Design the piece that carries a left and a right motor on a small drone. Two go in each frame, front and rear, so 600 a year; one shape should serve both ends.

Datum is the body's centre, x toward the tail. The piece lies on the flat body floor, under two 5 mm posts at (32, ±11) that take M3 screws from below. Post length will follow your thickness. Motor axes are at (45, ±56.8). Motors fix with M2 screws on 9 or 12 mm circles, and the shaft's end needs a 4.5 mm hole. A propeller guard fixes with M2 screws 40 mm outboard of each axis, and 37 mm inboard at 7.5 mm to either side, measured along the line from the motor inward at 17.5° to the cross axis. Keep clear of 5 mm board spacers at (43, ±10).

Each motor lifts 4 N and its face may rise 0.5 mm. A 50 N upward knock at the outer end must leave no bend. Carbon laminate is not available.

The knock sets material and thickness. At the post's screw hole about 7.8 mm of width remains, 90 mm from the outer end. In 3 mm sheet the stress is 50 x 90 / 11.7 = 385 MPa. Aluminium 7075-T6, at about 500 MPa yield, takes that; 6061 does not, and 2.5 mm of 7075 would yield at 45 N.

One piece crosses the body, so the two motors' bending moments cancel inside it. It is drilled and routed flat, then tumbled and anodised, and turns round to serve the other end.

The arm is 8 mm wide inboard and 6.5 mm outboard, where the moment is smaller. Each 16 mm pad has a 4.8 mm bore and four radial slots covering both bolt circles. Two lugs a side carry the guard's inboard screws. The bridge between the posts is 8.5 mm wide and stops at x = 36.5, short of the spacers.

The part in build123d (millimetres):

```python
"""Arm. The rear pair of arms, in the frame's x and y. The front pair is the same, turned round."""

import math
from build123d import *

M3_CLEAR = 3.2
M2_CLEAR = 2.2
BUTTON_HEAD_H = 1.65
PLATE_T = 2
ARM_T = 3
BOTTOM_Z = BUTTON_HEAD_H
DECK_Z = BOTTOM_Z + PLATE_T
PAD_Z = DECK_Z + ARM_T
WHEELBASE = 145
MOTOR_X = 45
MOTOR_Y = math.sqrt((WHEELBASE / 2) ** 2 - MOTOR_X ** 2)
ARM_SWEEP = 17.5
MID_POST = (32, 11)
ARM_INNER_W = 8
ARM_OUTER_W = 6.5
PAD_D = 16
PAD_BLEND_IN = 3
PAD_BLEND_OUT = 6
PAD_BORE = 4.8
MOTOR_CIRCLES = (9, 12)  # M2 bolt circles of 13xx and 14xx motors
MOTOR_SLOT_W = 2.1
MOTOR_SLOT_ANGLE = 45
DUCT_TIP_SCREW = (40, 0)
DUCT_FOOT_SCREW = (-37, 7.5)
TIP_EDGE = 2.7  # round the tip screw
TIP_TAPER_L = 6
TIP_CORNER_R = 2.5
TIP_TAPER_R = 20
LUG_EDGE = 2.7  # round the foot screws
LUG_CORNER_R = 2.3
LUG_FRONT = [(-33.1, ARM_INNER_W / 2, 2.5), (-34.5, DUCT_FOOT_SCREW[1] + LUG_EDGE, LUG_CORNER_R)]
LUG_NECK = (5.5, 2)  # half width and radius behind the lugs
BRIDGE = [(25, 11, 8), (28, 4, 8), (28, 0, 0), (36.5, 0, 0), (36.5, 12, 6)]  # where it crosses the body, in the frame's x and y


def flipped(points, sx=1, sy=-1):
    return [(sx * x, sy * y, *rest) for x, y, *rest in points]


def whole(half):
    """A right half and its mirror image, as one run of corners."""
    return half + flipped(half)[::-1]


def pair(point):
    return whole([point])


def rounded(corners):
    """A face through corners (x, y, radius)."""
    with BuildSketch(mode=Mode.PRIVATE) as sketch:
        Polygon(*[corner[:2] for corner in corners], align=None)
        for x, y, radius in corners:
            if radius:
                fillet(sketch.vertices().sort_by_distance((x, y, 0))[0], radius)
    face = sketch.face()
    return face if face.normal_at().Z > 0 else -face


def on_circle(vertices, radius):
    return [v for v in vertices if abs(math.hypot(v.X, v.Y) - radius) < 1e-4 and abs(v.Y) > 1e-4]


def on_arm(x, y, *rest):
    """A point of the frame's rear right quarter, in that motor's coordinates."""
    spot = Vector(x - MOTOR_X, y - MOTOR_Y).rotate(Axis.Z, ARM_SWEEP - 90)
    return (spot.X, spot.Y, *rest)


def motor_place(sx, sy, z=PAD_Z):
    """The middle of a motor pad, with x along the arm."""
    return Location((sx * MOTOR_X, sy * MOTOR_Y, z), (0, 0, sy * (90 - sx * ARM_SWEEP)))


DUCT_SCREWS = [DUCT_TIP_SCREW, *pair(DUCT_FOOT_SCREW)]

inner, outer = ARM_INNER_W / 2, ARM_OUTER_W / 2
lug_x, lug_y = DUCT_FOOT_SCREW
tip_x = DUCT_TIP_SCREW[0] + TIP_EDGE
lug = [*LUG_FRONT, (lug_x - LUG_EDGE, lug_y + LUG_EDGE, LUG_CORNER_R), (lug_x - LUG_EDGE, *LUG_NECK)]
with BuildPart() as arm:
    with BuildSketch(motor_place(1, 1, 0)) as outline:
        add(rounded([(0, inner, 0), *lug, *[on_arm(*corner) for corner in BRIDGE], *flipped(lug)[::-1], (0, -inner, 0)]))
        add(rounded(whole([(0, outer, 0), (tip_x - TIP_TAPER_L, outer, TIP_TAPER_R), (tip_x, TIP_EDGE, TIP_CORNER_R)])))
        Circle(PAD_D / 2)
        fillet([v for v in on_circle(outline.vertices(), PAD_D / 2) if v.X < 0], PAD_BLEND_IN)
        fillet([v for v in on_circle(outline.vertices(), PAD_D / 2) if v.X > 0], PAD_BLEND_OUT)
        with PolarLocations(sum(MOTOR_CIRCLES) / 4, 4, start_angle=MOTOR_SLOT_ANGLE):
            SlotCenterToCenter((MOTOR_CIRCLES[1] - MOTOR_CIRCLES[0]) / 2, MOTOR_SLOT_W, mode=Mode.SUBTRACT)
    extrude(amount=ARM_T)
    with Locations(motor_place(1, 1, 0)):
        Hole(PAD_BORE / 2)
        with Locations(*DUCT_SCREWS):
            Hole(M2_CLEAR / 2)
    with Locations(MID_POST):
        Hole(M3_CLEAR / 2)
    mirror(about=Plane.XZ)

result = arm.part
```
